This ring joins a servo motor's front housing to the stator stack 22 mm behind it and passes on 18 N m; 12,000 are needed a year, for indoor use with splashes. From the shaft axis (x across, y up) and the ring's front face, the housing brings a 105.96 mm lip 2.5 mm long and M5 screws at (33, 54.5) and its quarter turns, reaching 11 mm in; the stack brings two 6 mm pins at (33, 56) and (-33, -56), standing out 6 mm, and takes M6 x 70 screws from the front at (-33, 56) and its quarter turns, whose thread starts at 68 mm and needs 10 mm. Inside are a 105.4 mm winding, leads at (17, 55.8) and a socket with M2.5 screws at (±12, 55.5); outside, mounting screws at (±46, ±46) need 17 mm across for 15 mm, within a 126 mm square.

The ring needs many pockets, a thin wall and a few accurate seats, so I die-cast it in A380 and machine the faces, bore and holes.

- The 106 mm bore centres on the housing's lip and clears the winding. Between the screw bosses the room opens toward the sides, which leaves walls of 2.6 to 3.5 mm and space for the leads.
- The M6 heads sit in pockets 11.5 mm deep. With a 1.6 mm washer the screws enter their thread by 11.9 mm, and 10.5 mm of metal carries the clamp load.
- The M5 threads are 12.5 mm deep. Two of them almost face the pin holes, so both holes end flat and leave 1 mm between them. That is the tightest place.
- Blind cores beside the pins and M6 screws keep the bosses' walls even, so that they cast sound.
- Corner channels stay at least 18 mm across over the 15 mm that the mounting screws need.

The model, in CadQuery:

```python
"""Intermediate ring."""

from math import cos, radians, sin, tan
import cadquery as cq

HALF = 63  # shaft height, and half of the frame's square
FRONT_LEN = 56.5
RING_LEN = 22
STOCK = 0.5  # left on cast faces that are machined
DRAFT, CORE_DRAFT = 0.6, 1.5
LEAD = 0.5  # lead-in of seats and spigots
PITCH = {2.5: 0.45, 3: 0.5, 4: 0.7, 5: 0.8, 6: 1, 8: 1.25}
CLEAR = {2.5: 2.7, 3: 3.4, 4: 4.5, 5: 5.5, 6: 6.6}
TAP_DRILL = {2.5: 2.05, 3: 2.5, 4: 3.3, 5: 4.2, 6: 5, 8: 6.8}
CROWN_FROM, CROWN_ANGLE, CROWN_R = 28.3, 10, 70  # the sides fall away toward the corners
NOTCH, NOTCH_EDGE_R, NOTCH_ROOT_R = 40, 5, 9  # corner notches of the stator
FRONT_NOTCH, FRONT_EDGE_R, FRONT_ROOT_R = 38.4, 2, 7
CHANNEL_R, CHANNEL_END, CHANNEL_BLEND = 9, 17.5, 2.5  # room for the mounting screws; it ends in the intermediate ring
RECESS_W, RECESS_DEPTH, RECESS_END = 41, 0.8, 11  # panel in both sides
SEAM_STEP = 0.2  # the castings stand back from the stack
ROOM_HALF, ROOM_SIDES = 59, (27, 23.5)  # the room between a flange screw's boss and a tie screw's
TIE_SCREW = (-33, 56)
FLANGE_SCREW = (33, 54.5)
DOWEL = (33, 56)  # in the middle of its lobe
LOBE_PIN = (-32, 47.5)
MOUNT_PCD = 130
LIP_D = 106
POCKET_R, POCKET_DEPTH, POCKET_BLEND = 6.8, 11.5, 0.8
RING_TAP_DEPTH, RING_ROOM, RING_ROOM_DRAFT = 12.5, ROOM_HALF + 0.3, 1.2
BRAKE_PLUG_Y, BRAKE_SOCKET_EARS, BRAKE_BOSS_D, BRAKE_BOSS_LEN, BRAKE_TAP_DEPTH = 55.5, 12, 6, 9, 5.5  # the brake's socket, under the top wall
DOWEL_D = 6
DOWEL_OUT = 6
RING_DOWEL_HOLE = DOWEL_OUT + 0.5
RING_TAP_DRILLED = 13.8  # a flange screw's hole and a dowel's end flat, and leave a wall between them


def polar(r, angle):
    return r * cos(radians(angle)), r * sin(radians(angle))


def spun(point, angle):
    """A point, with whatever follows its x and y, turned about the origin."""
    c, s = cos(radians(angle)), sin(radians(angle))
    return (point[0] * c - point[1] * s, point[0] * s + point[1] * c, *point[2:])


def fourfold(point):
    return [spun(point, 90 * k) for k in range(4)]


def eightfold(octant):
    """All corners of an outline with a square's symmetry, from those between the x axis and the diagonal."""
    quadrant = octant + [(y, x, r) for x, y, r in reversed(octant) if abs(x - y) > 1e-6]
    return [spun(corner, 90 * k) for k in range(4) for corner in quadrant]


def rounded(corners, plane="XY", z=0):
    """A closed outline through corners (x, y) or (x, y, radius)."""
    points, ends = [cq.Vector(c[0], c[1]) for c in corners], []
    for k, (corner, here) in enumerate(zip(corners, points)):
        r = corner[2] if len(corner) > 2 else 0
        if not r:
            ends.append((here,))
            continue
        back, on = (points[k - 1] - here).normalized(), (points[(k + 1) % len(points)] - here).normalized()
        half = back.getAngle(on) / 2
        ends.append((here + back * (r / tan(half)), here + (back + on).normalized() * (r / sin(half) - r), here + on * (r / tan(half))))
    outline = cq.Workplane(plane, origin=(0, 0, z)).moveTo(ends[0][-1].x, ends[0][-1].y)
    for end in ends[1:] + ends[:1]:
        outline = outline.lineTo(end[0].x, end[0].y)
        if len(end) == 3:
            outline = outline.threePointArc((end[1].x, end[1].y), (end[2].x, end[2].y))
    return outline.close()


def section(profile):
    """Half of a round piece's section, through corners (r, z), to revolve about z."""
    return rounded(profile, "XZ")


def ruled_loft(*outlines):
    return cq.Workplane(obj=cq.Solid.makeLoft([outline.val() for outline in outlines], True))


def placed(tool, points):
    """Copies of a tool at points (x, y)."""
    return cq.Workplane("XY").pushPoints(points).eachpoint(lambda loc: tool.val().moved(loc))


def drilling(*steps, mouth=0, point=True):
    """What drills take out from z = 0 toward +z: steps (diameter, depth), a 90 degree mouth, a 140 degree point."""
    first = steps[0][0] / 2
    profile, top = ([(0, 0), (mouth / 2, 0)], mouth / 2 - first) if mouth else ([(0, 0)], 0)
    for d, depth in steps:
        profile += [(d / 2, top), (d / 2, depth)]
        top = depth
    return section(profile + [(0, top + point * steps[-1][0] / 2 * tan(radians(20)))]).revolve()


def tapping(d, depth, mouth=0):
    """A blind thread, drilled two pitches deeper."""
    return drilling((d, depth), (TAP_DRILL[d], depth + 2 * PITCH[d]), mouth=mouth)


def cone(d, start, end, draft=CORE_DRAFT, tip_r=0):
    """A boss or core pin that is d across at z = start and narrows toward z = end."""
    return section([(0, start), (d / 2, start), (d / 2 - abs(end - start) * tan(radians(draft)), end, tip_r), (0, end)]).revolve()


def crowned_corners(half, notch, edge_r, root_r, angle=CROWN_ANGLE, crown_r=CROWN_R):
    edge = half - (notch - CROWN_FROM) * tan(radians(angle))
    return eightfold([(half, CROWN_FROM, crown_r), (edge, notch, edge_r), (notch, notch, root_r)])


def room_outline(r, half=ROOM_HALF):
    """The inside of a housing: round at the corner channels, out to the wall between the screw bosses."""
    width = sum(ROOM_SIDES)
    middle = cq.Location((half / 2, width / 2 - ROOM_SIDES[0], 0))
    sides = [cq.Location((0, 0, 0), (0, 0, 1), 90 * k) * middle for k in range(4)]
    return cq.Sketch().circle(r).push(sides).rect(half, width).reset().clean().vertices().fillet(2).reset()


def side_recess(start, end, outer):
    """The shallow panels in both sides: their floor lies RECESS_DEPTH under outer(z)."""
    outlines = []
    for z, grow in ((start, 0), (end, 0.02 * abs(end - start))):
        floor, w = outer(z) - RECESS_DEPTH, RECESS_W / 2 + grow
        outlines.append(rounded([(floor, 1 - w), (floor + 2, -1 - w), (floor + 2, w + 1), (floor, w - 1)], z=z))
    panel = ruled_loft(*outlines)
    return panel.union(panel.mirror("YZ"))


MOUNT_HOLES = fourfold(polar(MOUNT_PCD / 2, 45))
TIE_SCREWS = fourfold(TIE_SCREW)
FLANGE_SCREWS = fourfold(FLANGE_SCREW)
DOWELS = fourfold(DOWEL)[::2]
LOBE_PINS = fourfold(LOBE_PIN) + fourfold((-LOBE_PIN[0], LOBE_PIN[1]))[::2]  # beside each tie screw and each dowel
BRAKE_SOCKET_SCREWS = [(side * BRAKE_SOCKET_EARS, BRAKE_PLUG_Y) for side in (1, -1)]


def front_half(z):
    return HALF - (z + STOCK) * tan(radians(DRAFT))


def ring_half(z):
    front = front_half(FRONT_LEN) - SEAM_STEP
    return front + (HALF - SEAM_STEP - front) * (z + STOCK) / (RING_LEN + 2 * STOCK)


RING_BORE = [(LIP_D / 2 + LEAD, 0), (LIP_D / 2, LEAD), (LIP_D / 2, RING_LEN)]


def intermediate_ring_casting():
    front, rear = -STOCK, RING_LEN + STOCK
    x, y = TIE_SCREW
    corners = [(x + POCKET_R, y - POCKET_R, POCKET_R - 0.5), (x + POCKET_R + 1.5, HALF + 3), (x - 12, HALF + 3), (x - 12, y - POCKET_R)]
    pocket = (
        rounded(corners, z=front)
        .extrude(POCKET_DEPTH + STOCK, taper=2)
        .faces(">Z").edges().fillet(POCKET_BLEND)
    )
    casting = ruled_loft(
        rounded(crowned_corners(ring_half(front), FRONT_NOTCH - 0.6, FRONT_EDGE_R, FRONT_ROOT_R), z=front),
        rounded(crowned_corners(ring_half(rear), NOTCH - SEAM_STEP, NOTCH_EDGE_R, NOTCH_ROOT_R, 0.3, 2000), z=rear),
    )
    casting = casting.cut(placed(cone(2 * CHANNEL_R + 1, front, CHANNEL_END, tip_r=CHANNEL_BLEND), MOUNT_HOLES))
    for k in range(4):
        casting = casting.cut(pocket.rotate((0, 0, 0), (0, 0, 1), 90 * k))
    casting = casting.cut(side_recess(RECESS_END, front - 1, ring_half))
    room = (
        cq.Workplane("XY", origin=(0, 0, rear))
        .placeSketch(room_outline(LIP_D / 2 - 0.3, RING_ROOM))
        .extrude(front - rear, taper=RING_ROOM_DRAFT)
    )
    # bosses for the brake's socket
    bosses = (
        cq.Workplane("XY", origin=(0, 0, front))
        .pushPoints([(px, py + 1.5) for px, py in BRAKE_SOCKET_SCREWS])
        .slot2D(BRAKE_BOSS_D + 3, BRAKE_BOSS_D, 90)
        .extrude(BRAKE_BOSS_LEN - front, taper=CORE_DRAFT)
    )
    return (
        casting.cut(room)
        .union(bosses)
        .cut(placed(cone(6, rear, POCKET_DEPTH), TIE_SCREWS))
        .cut(placed(cone(3.8, front, front + 10), FLANGE_SCREWS))
        .cut(placed(cone(3.8, rear, rear - 11), FLANGE_SCREWS[1::2]))
        .cut(placed(cone(DOWEL_D - 0.7, rear, RING_LEN - RING_DOWEL_HOLE), DOWELS))
        .cut(placed(cone(4.6, rear, POCKET_DEPTH + 2, 3), LOBE_PINS))
    )


dowel_hole = (
    drilling((DOWEL_D + 0.02, RING_DOWEL_HOLE), (DOWEL_D - 0.2, RING_DOWEL_HOLE + 0.7), mouth=DOWEL_D + 0.8, point=False)
    .rotate((0, 0, 0), (1, 0, 0), 180)
    .translate((0, 0, RING_LEN))
)

ring = (
    intermediate_ring_casting()
    .intersect(section([*RING_BORE, (90, RING_LEN), (90, 0)]).revolve())
    .cut(placed(drilling((CLEAR[6], RING_LEN)), TIE_SCREWS))
    .cut(placed(drilling((5, RING_TAP_DEPTH), (TAP_DRILL[5], RING_TAP_DRILLED), point=False), FLANGE_SCREWS))
    .cut(placed(tapping(2.5, BRAKE_TAP_DEPTH), BRAKE_SOCKET_SCREWS))
    .cut(placed(dowel_hole, DOWELS))
)

result = ring
```
